- Front half of a robot's forearm: holds the wrist between two cheeks, and both wrist motors.
- Datum: the wrist's bending axis, crossing the forearm's centreline.
- Rear joint, 395 mm back: 54 mm socket; 6 mm pin at radius 34; four M6 screws from outside at radius 33, leaning 22° inward.
- Wrist: swings ±145°, sweeps a 106 mm radius between the cheeks. Within 51 mm of the axis it fills from 34 mm left to 30 mm right; farther out it takes 40 mm to each side. A torch sensor, 70 mm round, follows from 100 to 162 mm out.
- Left: reducer with 50 mm pilot, eight M3 on 68 mm; 19 × 5 bearing behind. Right: 65 × 7 bearing.
- Motors: 60 mm square, pilot 50, four M4 on 70 mm, faces 36 mm off centre; left 168 mm back, right 270 mm back. Each slides 6 mm forward, 1.5 back.
- Belts run 52.5 mm off centre, under covers 98 × 389 mm with 14 M4 each.
- Wires come in through the rear joint, tied to a 14 mm post inside it, 30.5 mm above the centreline, on one M4 from behind. A zero mark on top of the right cheek meets the wrist's.
- 6 kg payload; peaks 29 N m bending, 56 N m roll.
- Spatter. 400 a year.

Weight here hangs at the far end of the arm, and the shape is a hollow neck that opens into two cheeks. Cast A356, heat-treated to T6, gives both. One sand core forms the inside, with walls of about 5 mm.

Round the axis the cheeks are 13 mm and 15.5 mm thick, enough to seat reducer and bearings. Behind that their floors thin to about 5 mm and stand 84 mm apart, which leaves the 80 mm wide wrist 2 mm on each side. The web between them ends 119 mm behind the axis, 13 mm clear of the sweep. The torch sensor comes closer: at 145° it passes the web's end, rounded to 48 mm about a point 152 mm back, by 152 sin 35° − 35 − 48 = 4 mm. That holds with its lead turned away from the web, as the lead's outlet stands 6 mm proud just there and would strike by 2 mm. The torch is on the same side and has to be turned away there anyway.

Each motor bolts to a 6 mm web inside the fork, with slots for the belt's adjustment. The belts run in open bays along both sides, so a fitter reaches each of them by taking off one cover.

At the rear, a short spigot centres the fork and the pin clocks it. If the pin alone took the 56 N m of roll it would see 1.65 kN, or 55 MPa over 6 × 5 mm. A 46 mm port passes the wires. Both sides and the end are milled, and the screw threads are made in a jig.

CAD program (build123d, mm):

```python
"""Fork. x runs forward along the forearm's centreline from the elbow's axis, and the wrist's bending axis crosses it at x = 900; y points left, z up."""

import functools
import math
from bisect import bisect
from collections import namedtuple
from itertools import accumulate
from build123d import *

Bolts = namedtuple("Bolts", "points m length grip")  # places on the joint face, thread, screw length, thickness under the head
Servo = namedtuple("Servo", "frame corner pilot spigot flange stator brake encoder shaft reach key")
Mark = namedtuple("Mark", "plane angle radius depth")  # a slot that runs outward from the radius


def polar(radius, angle, about=(0, 0)):
    return about[0] + radius * math.cos(math.radians(angle)), about[1] + radius * math.sin(math.radians(angle))


def circle_of(pcd, count, start=0):
    return [polar(pcd / 2, start + 360 * k / count) for k in range(count)]


def grid_of(xs, ys):
    return [(x, y) for x in xs for y in ys]


def mirrored(points):
    """The points of a joint face, seen from its other side."""
    return [(x, -y) for x, y in points]


def facing(way, x=0, y=0, z=0):
    """A plane through x, y, z that looks along a named axis."""
    normal = Vector(*(float(way[1] == axis) for axis in "XYZ")) * (1 if way[0] == "+" else -1)
    return Plane((x, y, z), (0, 1, 0) if way[1] == "X" else (1, 0, 0), normal)


def belt_span(teeth, small, large):
    """Distance between the axes of two pulleys under a belt of so many teeth."""
    straight = (teeth - (small + large) / 2) * BELT_PITCH / 4
    return straight + math.sqrt(straight**2 - ((large - small) * BELT_PITCH / math.pi) ** 2 / 8)


FOREARM = 900
PITCH = {3: 0.5, 4: 0.7, 5: 0.8, 6: 1, 8: 1.25, 10: 1.5, 12: 1.75, 16: 2}
TAP_DRILL = {3: 2.5, 4: 3.3, 5: 4.2, 6: 5, 8: 6.8, 10: 8.5, 12: 10.2, 16: 14}
CLEARANCE = {3: 3.4, 4: 4.5, 5: 5.5, 6: 6.6, 8: 9, 10: 11, 12: 13.5, 16: 18}
COUNTERBORE = {3: 6.5, 4: 8, 5: 10, 6: 11, 8: 15, 10: 18, 12: 20, 16: 34}
FIT = 0.04  # play of a pilot in its register
PRESS = 0.01  # interference of a bearing ring
LEAD = 0.5  # lead-in chamfer
STOCK, DRAFT = 3, 1.2  # machining allowance, and draft in degrees, on the casting
PIN = 6
PIN_LENGTH = 10
MARK_WIDTH = 25.4 * 3 / 16
MARK_LENGTH = 20
WRIST_MOTOR = Servo(60, 8, 50, 3, 7, 38, 20, 16, 8, 21, 0)
SMALL_MOTOR_BOLTS = Bolts(circle_of(70, 4, 45), 4, 12, 6)  # into the motor's tapped flange
TENSION = (-1.5, 6)  # travel of a belt's motor in its slots: to tighten the belt, and to lift it over the flanges
PILOT_DEPTH = 3
ROLL_FACE = 19
J4_OUTPUT_BOLTS = Bolts(circle_of(46, 8), 4, 25, 16)  # at the far end of the forearm's tube; only their grip counts here, for where the tube starts
FLAT_PILOT = 50
FLAT_BELOW = 6
J5_CASE_BOLTS = Bolts(circle_of(68, 8, 22.5), 3, 16, 9.5)
BELT_PITCH = 3
J5_BELT = (136, 24, 24)
J6_BELT = (204, 24, 24)
BEARINGS = {"6800": (10, 19, 5), "6900": (10, 22, 6), "6000": (10, 26, 8), "6810": (50, 65, 7), "6814": (70, 90, 10), "7013": (70, 100, 13)}
J4_SEAT = facing("+X", 138)
HUB_GAP = 0.5
J4_FACE = J4_SEAT.origin.X + ROLL_FACE
TUBE_START = J4_FACE + J4_OUTPUT_BOLTS.grip + HUB_GAP
TUBE_END = 505
TUBE = 86
TUBE_WALL = 5
TUBE_MOUTH = 54
TUBE_BOLT, TUBE_BOLT_AT, TUBE_BOLT_LEAN = Bolts([(0, 0)], 6, 20, 8), 33, 22  # four lean in from outside the tube, so that the wrist comes off whole
TUBE_BOLT_AXES = [Rot(0, 0, turn) * Pos(TUBE_BOLT_AT, 0) * Rot(0, 180 - TUBE_BOLT_LEAN, 0) for turn in range(45, 360, 90)]
TUBE_PIN, FORK_FLANGE, FORK_SEAT = [(34, 0)], 13, 76
FORK_POST = Bolts([(0, 30.5)], 4, 16, 8)
NECK_ROWS = [(TUBE_END - 7, 43, 43, 2), (530, 44, 44, 2.1), (570, 49, 46, 3), (615, 52, 48, 4.5)]  # x, half width, half height, fullness
FORK_HIGH, FORK_SIDE, FORK_BACK, FORK_CROTCH, FORK_GAP = 98, 54, 609, 748, 42
CROTCH_FACE, CROTCH_WALL = facing("+X", 781), 10
FORK_PORT, BAY, BAY_FLOOR, MOTOR_WEB, LEFT_CHEEK, RIGHT_CHEEK = 46, 76, 47, 36, 34, -31.5
J5_MOTOR_X, J6_MOTOR_X = FOREARM - belt_span(*J5_BELT), FOREARM - belt_span(*J6_BELT)
WRIST_COVER_BOLTS = Bolts(grid_of([FOREARM - 45 - 62 * k for k in range(4)], (-43.5, 43.5)) + [polar(43.5, a, (FORK_BACK, 0)) for a in (-95, 95, 180)] + [polar(43.5, a, (FOREARM, 0)) for a in (0, -66, 66)], 4, 12, 5.5)
CHEEK_MARK = Mark(facing("-Y", FOREARM, -FORK_SIDE), 90, FORK_HIGH / 2 - 2, FORK_SIDE + RIGHT_CHEEK + 1)
UP = (Align.CENTER, Align.CENTER, Align.MIN)
CUT, KEEP = Mode.SUBTRACT, Mode.INTERSECT
CENTRE = [(0, 0)]


def block(xs, ys, zs, mode=Mode.ADD):
    with Locations((min(xs), min(ys), min(zs))):
        Box(*(abs(b - a) for a, b in (xs, ys, zs)), align=Align.MIN, mode=mode)


def stub(plane, d, height, points=CENTRE, taper=0, mode=Mode.ADD):
    """Round bosses that stand on the plane."""
    with Locations(*(plane.location * Pos(*p) for p in points)):
        if taper:
            Cone(d / 2, d / 2 - height * math.tan(math.radians(taper)), height, align=UP, mode=mode)
        else:
            Cylinder(d / 2, height, align=UP, mode=mode)


def bore(plane, d, depth, points=CENTRE, lead=0):
    """Holes that go down from the plane, with a lead-in if one is given."""
    stub(plane.offset(-depth), d, depth, points, mode=CUT)
    if lead:
        stub(plane.offset(-lead), d, lead, points, -45, CUT)


def reamed(plane, d, depth, points):
    bore(plane, d, depth, points)
    bore(plane, d - 0.2, depth + 2, points)


def mark_line(mark):
    return [polar(mark.radius + MARK_WIDTH / 2 + run, mark.angle) for run in (MARK_LENGTH, 0)]


def slotted(plane, line, width, depth):
    raised(plane, pod([(at, width / 2) for at in line]), -depth, mode=CUT)


def marked(mark):
    slotted(mark.plane, mark_line(mark), MARK_WIDTH, mark.depth)


def thread_depth(bolts):
    return math.ceil(bolts.length - bolts.grip + 1.6 * PITCH[bolts.m])


def tapped(plane, bolts, through=0):
    """The threads under a joint face."""
    bore(plane, bolts.m, through or thread_depth(bolts), bolts.points)
    if not through:
        bore(plane, TAP_DRILL[bolts.m], thread_depth(bolts) + 2 * PITCH[bolts.m], bolts.points)


def cleared(plane, bolts, sink=0, d=0):
    """The clearance holes above a joint face, counterbored by sink."""
    stub(plane, CLEARANCE[bolts.m], bolts.grip, bolts.points, mode=CUT)
    if sink:
        stub(plane.offset(bolts.grip), d or COUNTERBORE[bolts.m], sink, bolts.points, mode=CUT)


def broken(profile):
    """The corners (radius, height) of a section; a third number chamfers that corner."""
    points = []
    for before, (r, z, *edge), after in zip(profile[-1:] + profile[:-1], profile, profile[1:] + profile[:1]):
        for other in (before, after) if edge else ():
            share = edge[0] / math.dist((r, z), other[:2])
            points.append((r + (other[0] - r) * share, z + (other[1] - z) * share))
        points += [] if edge else [(r, z)]
    return points


def turned(profile, plane=Plane.XY, mode=Mode.ADD):
    with BuildSketch(Plane(plane.origin, plane.x_dir, -plane.y_dir)) as section:
        with BuildLine():
            Polyline(*broken(profile), close=True)
        make_face()
    revolve(section.sketch, Axis(plane.origin, plane.z_dir), mode=mode)


def raised(plane, outline, height, taper=0, mode=Mode.ADD):
    """An outline laid on the plane and drawn up along it, or down if the height is negative."""
    face = plane * outline
    face = face if face.normal_at().dot(plane.z_dir) * height > 0 else -face
    extrude(face, abs(height), taper=taper, mode=mode)


def faced(plane):
    """Takes off all that stands above the plane."""
    split(bisect_by=plane, keep=Keep.BOTTOM)


def drafted(pull, across, low, high, mode=KEEP):
    """Two faces along the pull, at low and high on the parting plane, that lean by the draft."""
    u, v = facing("+" + across).z_dir, facing("+" + pull).z_dir
    far, reach = 200, u.cross(v) * 1000
    lean = far * math.tan(math.radians(DRAFT)) * (1 if mode == KEEP else -1)
    corners = [(low, 0), (low + lean, far), (high - lean, far), (high, 0), (high - lean, -far), (low + lean, -far)]
    add(Solid.extrude(Face(Wire.make_polygon([u * a + v * b - reach for a, b in corners])), reach * 2), mode=mode)


def oblong(width, height, radius, at=(0, 0)):
    with BuildSketch() as outline:
        with Locations(at):
            RectangleRounded(width, height, radius)
    return outline.face()


def pod(ends, inset=0, bow=None):
    """Two circles (centre, radius) joined by tangents, or by a full and a hollow arc of the radii bow."""
    (a, ra), (b, rb) = ((Vector(*centre), radius - inset) for centre, radius in ends)
    span, along = (b - a).length, (b - a).normalized()
    sides = []
    for hand, radius in zip((-1, 1), (bow[0] - inset, -bow[1] - inset) if bow else (0, 0)):
        if radius:
            opening = math.acos((span**2 + (radius - ra) ** 2 - (radius - rb) ** 2) / (2 * span * abs(radius - ra)))
            centre = a + along.rotate(Axis.Z, math.degrees(opening)) * abs(radius - ra)
            sides.append([centre + (p - centre).normalized() * abs(radius) for p in (a, (a + b) / 2, b)])
        else:
            out = along.rotate(Axis.Z, hand * math.degrees(math.acos((ra - rb) / span)))
            sides.append([a + out * ra, b + out * rb])
    with BuildSketch() as outline:
        with BuildLine():
            for points in (sides[0], (sides[0][-1], b + along * rb, sides[1][-1]), sides[1][::-1], (sides[1][0], a - along * ra, sides[0][0])):
                (ThreePointArc if len(points) == 3 else Line)(*points)
        make_face()
    return outline.face()


def stadium(x0, x1, width, y=0):
    return pod((((x0, y), width / 2), ((x1, y), width / 2)))


def section(x, y0, y1, half, n):
    """The outline across X at x: y0 to y1 wide and half to each side of the parting, with draft. n: 2 an ellipse, 6 nearly square."""
    y, wide, edges = (y0 + y1) / 2, (y1 - y0) / 2, []
    lean = math.tan(math.radians(DRAFT)) * half * min(n - 2, 1.5)
    for high in (half, -half):
        turns = [k * math.pi / 400 for k in range(401)]
        rise = [abs(math.sin(t)) ** (2 / n) if 0 < k < 400 else 0 for k, t in enumerate(turns)]
        fine = [Vector(x, y + (wide - lean * r) * math.copysign(abs(math.cos(t)) ** (2 / n), math.cos(t)), high * r) for t, r in zip(turns, rise)]
        run = [0, *accumulate((b - a).length for a, b in zip(fine, fine[1:]))]
        spots = [(bisect(run, s := run[-1] * k / 16) - 1, s) for k in range(1, 16)]
        points = [fine[0], *(fine[i] + (fine[i + 1] - fine[i]) * ((s - run[i]) / (run[i + 1] - run[i])) for i, s in spots), fine[-1]]
        ways = [Vector(0, -lean, way * high).normalized() * (run[-1] / 16) for way in (1, -1)]
        edges.append(Edge.make_spline(points, ways, parameters=list(range(17)), scale=False))
    return Face(Wire(edges))


def flowing(rows, plane=Plane.XY, count=16):
    """A smooth body through rows (x, y0, y1, half, n), lofted at even steps on curves that never overshoot them."""
    rates = [[(v - u) / (b[0] - a[0]) for u, v in zip(a, b)] for a, b in zip(rows, rows[1:])]
    slopes = [rates[0], *([2 * p * q / (p + q) if p * q > 0 else 0 for p, q in zip(a, b)] for a, b in zip(rates, rates[1:])), rates[-1]]
    faces = []
    for i in range(count):
        x = rows[0][0] + (rows[-1][0] - rows[0][0]) * i / (count - 1)
        k = min(bisect([row[0] for row in rows], x), len(rows) - 1) - 1
        h = rows[k + 1][0] - rows[k][0]
        t = (x - rows[k][0]) / h
        row = [(1 + 2 * t) * (1 - t) ** 2 * a + t * (1 - t) ** 2 * h * p + t * t * (3 - 2 * t) * b + t * t * (t - 1) * h * q for a, b, p, q in zip(rows[k], rows[k + 1], slopes[k], slopes[k + 1])]
        faces.append(plane * section(*row))
    loft(faces)


def fork_outline(inset=0):
    return stadium(FORK_BACK, FOREARM, FORK_HIGH - 2 * inset)


TUBE_LENGTH = TUBE_END - TUBE_START
TUBE_SCALLOPS, FORK_THREADS = ([Plane(joint.location * axis) for axis in TUBE_BOLT_AXES] for joint in (Plane.XY.offset(TUBE_LENGTH), facing("+X", TUBE_END)))
TUBE_BOLT_RUN = 2  # a leaning hole starts so far before the joint face
FORK_THREAD_LENGTH = FORK_FLANGE + 3 * TUBE_BOLT_RUN


@functools.cache
def fork_casting():
    side = facing("-Y", y=FORK_SIDE + 5)
    with BuildPart() as gap:
        drafted("Z", "Y", -FORK_GAP, FORK_GAP, Mode.ADD)
        block((FORK_CROTCH, FOREARM), (-FORK_SIDE, FORK_SIDE), (-FORK_HIGH, FORK_HIGH), KEEP)
        stub(side, FORK_HIGH - 2, 2 * FORK_SIDE + 10, [(FOREARM, 0)], mode=CUT)
        with BuildPart(mode=CUT):
            stub(side, FORK_HIGH - 2, 2 * FORK_SIDE + 10, [(FORK_CROTCH, 0)])
            drafted("Z", "X", 0, CROTCH_FACE.origin.X)
    with BuildPart() as cheeks:
        drafted("Z", "Y", RIGHT_CHEEK, LEFT_CHEEK - STOCK, Mode.ADD)
        block((FOREARM - FORK_HIGH, FOREARM + FORK_HIGH), (-FORK_SIDE, FORK_SIDE), (-FORK_HIGH, FORK_HIGH), KEEP)
    with BuildPart() as casting:
        raised(side, fork_outline(), 2 * FORK_SIDE + 10)
        drafted("Z", "Y", -FORK_SIDE - STOCK, FORK_SIDE + STOCK)
        add([gap.part, cheeks.part], mode=CUT)
        flowing([(x, -wide, wide, high, n) for x, wide, high, n in NECK_ROWS], count=8)
        drafted("Z", "X", TUBE_END - PILOT_DEPTH - STOCK, 2 * FOREARM)
    return casting.part


WRIST_MOTOR_SEATS = facing("+Y", J5_MOTOR_X, MOTOR_WEB), facing("-Y", J6_MOTOR_X, -MOTOR_WEB)


@functools.cache
def fork_core():
    with BuildPart() as core:
        flowing([(x, TUBE_WALL - wide, wide - TUBE_WALL, high - TUBE_WALL, n) for x, wide, high, n in NECK_ROWS], count=8)
        faced(facing("-X", TUBE_END + FORK_FLANGE + 2))
        stub(facing("-X", TUBE_END + FORK_FLANGE + 2), FORK_PORT - 4, 52)
        for way in "+-":
            raised(facing(way + "Y").offset(FORK_GAP - 2), fork_outline(), 20, mode=CUT)  # rims for the covers' screws
        raised(facing("-Y", y=FORK_GAP - 2), stadium(FORK_BACK, FORK_CROTCH, FORK_HIGH - 2 * TUBE_WALL), 2 * FORK_GAP - 4)
        raised(facing("-Y", y=BAY_FLOOR), stadium(FORK_BACK, FORK_CROTCH, BAY), 2 * BAY_FLOOR)
        block((CROTCH_FACE.origin.X - CROTCH_WALL, FOREARM), (-BAY_FLOOR, BAY_FLOOR), (-FORK_HIGH, FORK_HIGH), CUT)
        for way in "+-":
            raised(facing(way + "Y").offset(BAY_FLOOR), stadium(FORK_BACK, FOREARM, BAY), 30)
        for seat, reach in zip(WRIST_MOTOR_SEATS, ((-38, 70), (-38, 44))):
            with Locations(seat):
                block(reach, (-FORK_HIGH, FORK_HIGH), (-2, SMALL_MOTOR_BOLTS.grip + 2), CUT)  # web for a motor
    return core.part


def motor_pocket():
    return oblong(WRIST_MOTOR.frame + TENSION[1] - TENSION[0] + 3, WRIST_MOTOR.frame + 3, 10, (sum(TENSION) / 2, 0))


def pilot_slot():
    return stadium(*TENSION, WRIST_MOTOR.pilot + 0.2)


def motor_slots():
    return [stadium(x + TENSION[0], x + TENSION[1], CLEARANCE[4], y) for x, y in SMALL_MOTOR_BOLTS.points]


cheek, end = facing("-Y", FOREARM, LEFT_CHEEK), facing("+X", TUBE_END)
_, race, race_width = BEARINGS["6800"]
with BuildPart() as fork:
    add(fork_casting())
    add(fork_core(), mode=CUT)
    for way in "+-":
        faced(facing(way + "Y").offset(FORK_SIDE))
        tapped(facing(way + "Y").offset(FORK_SIDE), WRIST_COVER_BOLTS)
    turned([(0, -PILOT_DEPTH), ((TUBE_MOUTH - FIT) / 2, -PILOT_DEPTH), ((TUBE_MOUTH - FIT) / 2, 0), (TUBE, 0), (TUBE, -10), (0, -10)], end, CUT)
    for plane in FORK_THREADS:
        tapped(plane.offset(TUBE_BOLT_RUN), TUBE_BOLT, FORK_THREAD_LENGTH)
    stub(end.offset(-PILOT_DEPTH), FORK_PORT, PILOT_DEPTH + FORK_FLANGE, mode=CUT)
    stub(end.offset(FORK_FLANGE), FORK_SEAT, STOCK, mode=CUT)
    reamed(-end, PIN + 0.02, PIN_LENGTH / 2 + 1, TUBE_PIN)
    cleared(-end.offset(FORK_FLANGE), FORK_POST._replace(points=mirrored(FORK_POST.points)), FORK_FLANGE - FORK_POST.grip + PILOT_DEPTH)
    marked(CHEEK_MARK)
    for seat in WRIST_MOTOR_SEATS:
        raised(seat, motor_pocket(), -STOCK, mode=CUT)
        raised(seat.offset(SMALL_MOTOR_BOLTS.grip), motor_pocket(), STOCK, mode=CUT)
        for outline in (pilot_slot(), *motor_slots()):
            raised(seat, outline, SMALL_MOTOR_BOLTS.grip, mode=CUT)
    stub(cheek, FORK_HIGH + 2, STOCK + 1, mode=CUT)
    bore(cheek, FLAT_PILOT + FIT, FLAT_BELOW + 0.2)
    bore(cheek, race - PRESS, FLAT_BELOW + 0.2 + race_width)
    bore(cheek, race - 3, BAY_FLOOR - LEFT_CHEEK)
    cleared(facing("+Y", FOREARM, LEFT_CHEEK), J5_CASE_BOLTS, 4)
    bore(facing("-Y", FOREARM, -BAY_FLOOR), BEARINGS["6810"][1] - PRESS, BAY_FLOOR + RIGHT_CHEEK + 1, lead=LEAD)

result = fork.part
```
